- Props an eight-port circuit board while wires are punched into the terminal blocks on top of it.
- Datum: x from the board's middle, y from the panel's face, z from the tray's floor.
- Board underside at z 8.8, held on standoffs 4.2 mm across at x -48.3, 0 and 48.3, y 24 and 50.
- Solder tails hang 1.4 mm below the board. The blocks' tails lie within 0.6 mm of nine lines, 16.1 mm apart from x -64.4 to 64.4, between y 30 and 70. The jacks' tails end at y 17.
- Each blow: 150 N straight down on one block, 19 mm long and 6 mm wide.
- The next support is 137 mm away; the tray's floor is flat back to y 75.
- Up to 60 °C, UL 94 V-0, insulating.
- 60,000 a year, from a mould without slides.

Solid plastic under the board would foul the solder tails, so the prop is a grid of ribs in V-0 ABS from a two-plate mould. It insulates, and 60 °C doesn't trouble it.

A rib runs on either side of each of the nine lines, 1.5 mm thick at the foot and about 1.35 mm at the top after draft. Two of them under a 19 mm block offer about 51 mm², so a 150 N blow makes only 3 MPa. They are 8.8 mm high and fill the space from floor to board.

The 4.4 mm between the ribs of a pair takes a 4.2 mm standoff with 0.1 mm to spare on each side. Two of the three cross ribs stand just as close ahead of and behind the standoffs, so the piece needs no fixing of its own. The cross ribs stop at 6 mm and pass 1.4 mm below the tails.

The model, in CadQuery:

```python
"""Board support."""

import cadquery as cq

PORT_PITCH = 16.1
PORTS = 8
TRAY_T = 1.2
STANDOFF_D = 4.2
STANDOFF_H = 10
SCREW_YS = (24, 50)
RIB_T, RIB_GAP, RIB_END, CROSS_RIB_H = 1.5, STANDOFF_D + 0.2, 72.5, 6
RIB_XS = [(i - PORTS / 2) * PORT_PITCH + side * (RIB_GAP + RIB_T) / 2 for i in range(PORTS + 1) for side in (-1, 1)]
CROSS_RIB_YS = (SCREW_YS[0] - (RIB_GAP + RIB_T) / 2, SCREW_YS[1] + (RIB_GAP + RIB_T) / 2, RIB_END - RIB_T / 2)
DRAFT = 0.5

front = CROSS_RIB_YS[0] - RIB_T / 2
ribs = (
    cq.Workplane("XY")
    .pushPoints([(x, (front + RIB_END) / 2) for x in RIB_XS])
    .rect(RIB_T, RIB_END - front)
    .extrude(STANDOFF_H - TRAY_T, taper=DRAFT)
)
cross_ribs = (
    cq.Workplane("XY")
    .pushPoints([(0, y) for y in CROSS_RIB_YS])
    .rect(2 * RIB_XS[-1], RIB_T)  # low enough for the solder tails to pass
    .extrude(CROSS_RIB_H, taper=DRAFT)
)
support = ribs.union(cross_ribs)

result = support
```
